Behind this door an operator finds a cabinet's bypass switch, and it also locks the larger door beside it. Measure from the cabinet's lower right front corner: x to the left, z up, door face flush with the front. The opening runs from z 100 to 1165; the larger door's edge is at x 168. Hinge pivots stand 10 in from the side and 10 behind the face, in lugs that are welded into the finished door, and foam 7 thick on a frame face 25 behind the front is to be squeezed by about 2. A bought flush handle needs a round-ended cut-out 141 × 33 and covers 146 × 38. Its cam reaches 73 sideways from the handle's centre line and must hook at least 10 behind the larger door. The handle should sit at hand height, near z 600. Production is 300 a year, for indoor use.

The handle's place decides the layout. With its centre line at x 109, the cam ends at 182 and hooks 14 mm behind the larger door. That still leaves 39.5 mm of sheet between the cut-out and the free edge. The cut-out is centred at z 610, and the handle's rim covers its edge by 2.5 mm all round.

The door itself is 165 × 1060 mm: flush with the cabinet's side, 3 mm from its neighbour and 2.5 mm clear above and below. It is 1.5 mm DC01, laser cut and bent, with its four edges folded back 20 mm. On so narrow a face the long folds are never more than 165 mm apart, so the pan needs no rib. The same 20 mm depth presses the foam from 7 to 5 mm.

There are no vents, so the only opening is filled by the handle.

CAD program (OpenSCAD, mm):

```openscad
// Narrow door. Origin: the middle of its face; x to the right as seen from the front, y to the rear, z up.
// SIDE, NARROW_X and HANDLE_X count to the right from the cabinet's middle; PLINTH, CAP_Z, MIDDLE_Z and HANDLE_Z count up from its foot.

$fn = 96;

WIDTH = 780;
SKIN = 1.5;
SIDE = WIDTH / 2;
PLINTH = 100;  // the door opening lies between them
CAP_Z = 1165;
MIDDLE_Z = (PLINTH + CAP_Z) / 2;
DOOR_GAP = 2.5;
DOOR_DEPTH = 20;
DOOR_H = CAP_Z - PLINTH - 2 * DOOR_GAP;
NARROW_W = 165;
NARROW_X = SIDE - NARROW_W / 2;
HANDLE_X = 281;
HANDLE_Z = 610;
HANDLE_W = 38;
HANDLE_L = 146;
HANDLE_RIM = 5;
eps = 0.01;

// A box between three pairs of limits.
module block(x, y, z) {
    translate([min(x), min(y), min(z)])
        cube([abs(x[1] - x[0]), abs(y[1] - y[0]), abs(z[1] - z[0])]);
}

// Section of a sheet with its outside corner at the origin, bent with an inside radius of t.
module bent(leg, t) {
    centre = [-2 * t, 2 * t];
    step = 360 / $fn;
    polygon(concat(
        [[-2.5 * t, 0]],
        [for (a = [-90:step:0]) centre + 2 * t * [cos(a), sin(a)]],
        [[0, leg], [-t, leg]],
        [for (a = [0:step:90]) centre + t * [cos(a), -sin(a)]],
        [[-2.5 * t, t]]
    ));
}

// Folds a flange to the rear from the edge of a flat. reach is the distance from the
// middle to the outside corner; angle turns the flange about y to its edge.
module fold(angle, reach, length, leg, t) {
    rotate([0, angle, 0])
        translate([reach, 0, 0])
            linear_extrude(height = length, center = true)
                bent(leg, t);
}

// A face on y = 0 with its four edges folded to the rear; the upright ones close the corners.
module pan(width, height, depth) {
    x = width / 2 - 2 * SKIN;
    z = height / 2 - 2 * SKIN;
    block([-x, x], [0, SKIN], [-z, z]);
    for (s = [-1, 1]) {
        fold(90 - 90 * s, width / 2, 2 * z, depth, SKIN);
        fold(-90 * s, height / 2, 2 * x, depth, SKIN);
        block([s * width / 2, s * (width / 2 - SKIN)], [3 * SKIN, depth], [-height / 2, height / 2]);
    }
}

module slot(length, width) {
    hull()
        for (s = [-1, 1])
            translate([0, s * (length - width) / 2])
                circle(d = width);
}

module narrow_door() {
    difference() {
        pan(NARROW_W, DOOR_H, DOOR_DEPTH);
        translate([HANDLE_X - NARROW_X, SKIN + eps, HANDLE_Z - MIDDLE_Z])
            rotate([90, 0, 0])
                linear_extrude(height = SKIN + 2 * eps)
                    slot(HANDLE_L - HANDLE_RIM, HANDLE_W - HANDLE_RIM);
    }
}

narrow_door();
```
